Upright pivot for an exoskeleton's shoulder, one on each side of the back frame; 200 a year.

Heights are from the frame's top face. Below it is a 16 mm hole, 26 mm deep, in aluminium. Above it a swinging block turns on two flanged bushes of 16 mm bore, which together reach from 0 to 36 mm. On top go a wave washer, which presses with 200 N when squeezed to 0.5 mm, and a flat washer with an M6 screw that keeps the block on.

The arm and its load weigh 185 N. With the arm held out sideways they tilt the block with up to 100 N·m, all of which the pivot brings into the frame. The block turns through 24° with the wearer, thousands of times a day, and must not need grease.

The full 100 N·m bends the pin where it leaves the frame. At 16 mm that is 32 × 100,000 / (π × 16³) = 250 MPa, which 42CrMo4 can stand day after day. A 12 mm pin would see 590.

It is turned in one piece, 62.5 mm long, with two diameters. The lower 25 mm is 16.03 mm, a press fit in the frame. Above a short taper it is 15.96 mm and runs free in the bushes.

The top ends 36.5 mm above the frame, 0.5 mm past the upper bush. The flat washer therefore tightens onto steel, and the wave washer under it is always squeezed to 0.5 mm. The friction doesn't depend on how hard someone turns the M6 screw. Its thread is 12 mm deep, and both ends are chamfered for entry.

The model, in CadQuery:

```python
"""Blade pin. z = 0 lies 9 mm above the frame's top face, and z runs up."""

import cadquery as cq

SHOULDER_Z = 1568
PITCH = 1.0  # coarse thread, M6
PIN_D = 16
PIN_DEPTH = 26
PIN_TOP = 26
HEAD_TOP = 1559

low, top = HEAD_TOP - SHOULDER_Z - PIN_DEPTH, PIN_TOP + 1.5

pin = (
    cq.Workplane("XZ")
    .polyline([
        (0, low),
        (PIN_D / 2 + 0.015, low),
        (PIN_D / 2 + 0.015, low + PIN_DEPTH - 1),
        (PIN_D / 2 - 0.02, low + PIN_DEPTH - 0.5),
        (PIN_D / 2 - 0.02, top),
        (0, top),
    ])
    .close()
    .revolve(360, (0, 0), (0, 1))
    .faces("<Z or >Z")
    .edges()
    .chamfer(0.8)
    .faces(">Z")
    .workplane(origin=(0, 0, top))
    .cboreHole(6 - PITCH, 6, 12, depth=12 + 3 * PITCH)
)

result = pin
```
